Cold R134a vapour leaves the evaporator coil at the top of a chiller's tank and must reach the accumulator under the shelf. Please design the pipe between them.

Dimensions are in mm from the mouth of the coil's tail, x right, y back, z up. The tail faces up and has a bore of 8.03. The accumulator's mouth is at (73, -33, -166), also facing up, with a socket of 8.04 bore. Insert 7 mm at each joint; both are brazed by torch. The shelf has a 24 mm hole on the accumulator's axis at z -158.

The vapour is colder than the coolant, which goes down to -10 °C, so 8 mm of foam must fit all round the pipe. The tank's foam has its top at z -8 and its right face at x 52. A hose runs along y with its near side at x 87.5. The lid is at z 65. Design pressure is 25 bar, yearly need 1,500 pipes.

Both mouths face up, so the pipe is a simple hook: up from the coil, across the tank's top, and down through the shelf into the accumulator. Two right-angle bends are enough, in 310 mm of tube.

Copper tube of 7.94 × 0.75 mm slips into both mouths with about 0.1 mm of play for the braze. At 25 bar its wall sees 2.5 × 6.44 / 1.5 = 11 MPa. The CNC bends have a radius of 16 mm, two diameters.

The crossing lies 32 mm above the coil's tail. Half of that is the bend; the other 16 mm stay straight, for the torch. With 8 mm of foam on, the pipe still clears the tank's foam by 28 mm and the lid by over 20.

The long leg drops between the tank's foam and the hose. Foamed, it is 24 mm thick, which leaves 9 mm to the tank and 2.5 mm to the hose.

The part in OpenSCAD (millimetres):

```openscad
// Vapour line, in the chiller's coordinates: the mouth of the coil's tail is at (30, 236, 428).

$fn = 96;

PASS = 7.938;
WALL = 0.75;
SPIGOT = 7;
ACCUMULATOR_AT = [103, 203];
ACCUMULATOR_Z = [95, 262];
COIL_X = -18;
INNER_R = 48;
TAIL_Y = 236;
TAIL_TOP = 428;
SUCTION_R = 16;
VAPOUR_RISE = 32;
TAIL = [COIL_X + INNER_R, TAIL_Y];

top = TAIL_TOP + VAPOUR_RISE;
across = ACCUMULATOR_AT - TAIL;
span = norm(across);
bend_step = 360 / $fn;

// Stations along the run: [distance across, height, tilt from vertical]
run = [
    [0, TAIL_TOP - SPIGOT, 0],
    for (a = [0 : bend_step : 90])
        [SUCTION_R * (1 - cos(a)), top - SUCTION_R * (1 - sin(a)), a],
    for (a = [90 : bend_step : 180])
        [span - SUCTION_R * (1 + cos(a)), top - SUCTION_R * (1 - sin(a)), a],
    [span, ACCUMULATOR_Z[1] - SPIGOT, 180]
];

// Circle of radius r square to the run at station s
function ring(s, r) = [
    for (i = [0 : $fn - 1])
        let (t = 360 * i / $fn)
        [s[0] + r * cos(t) * cos(s[2]), r * sin(t), s[1] - r * cos(t) * sin(s[2])]
];

// Skin goes out along the outside and back through the bore
module tube(run, d, wall) {
    last = len(run) - 1;
    rings = [
        for (s = run) ring(s, d / 2),
        for (j = [last : -1 : 0]) ring(run[j], d / 2 - wall)
    ];
    count = len(rings);
    polyhedron(
        points = [for (loop = rings) for (p = loop) p],
        faces = [
            for (j = [0 : count - 1]) for (i = [0 : $fn - 1])
                let (next = (j + 1) % count, k = (i + 1) % $fn)
                [j * $fn + i, next * $fn + i, next * $fn + k, j * $fn + k]
        ],
        convexity = 6
    );
}

translate([TAIL[0], TAIL[1], 0])
    rotate([0, 0, atan2(across[1], across[0])])
        tube(run, PASS, WALL);
```
